- Protective sleeve that a line crew presses over hand lines where they rub on hardware.
- It must go on from the side, over a 10 mm rope, and hold two such ropes side by side.
- Useful length: at least 500 mm.
- Between jobs it lies across the top of a robot, on two parallel round rails 560 mm apart, held down by straps. The robot may be no wider than 700 mm.
- Pale, so that it stays cool and is easy to see.
- Sun and rain. Two per robot, 24 a year.

A plastic pipe, slit from end to end, goes over a rope from the side and closes again by its own spring. At this number I saw it from standard white PVC pipe.

The pipe is 32 mm outside with a 2 mm wall. Its 28 mm bore takes two 10 mm ropes with room to slide. The slit is 3 mm wide, so a 10 mm rope spreads it by 7 mm. The wall then strains by 2 × 7 / (3π × 15²) = 0.7%, which PVC stands.

A 28 mm tube would hold the ropes too, but it can't be sawn from stock: metric PVC pipe steps from 25 to 32 mm outside, with no 28 between. At 25 mm, the same wall would leave a 21 mm bore, and two ropes only 1 mm of play.

The length is 600 mm. It has to exceed the 560 mm between the rails to rest on both, and this leaves 20 mm over at each end while staying inside the width limit.

The model, in OpenSCAD:

```openscad
// Cover tube. One of two slit white sleeves that are stowed across the robot's top rails.

$fn = 96;

roll_d = 32; // a stock size of metric PVC pipe
roll_wall = 2;
roll_l = 600;
roll_slit = 3;

eps = 0.01;

linear_extrude(roll_l, center = true)
    difference() {
        circle(d = roll_d);
        circle(d = roll_d - 2 * roll_wall);
        translate([0, -roll_slit / 2])
            square([roll_d / 2 + eps, roll_slit]);
    }
```
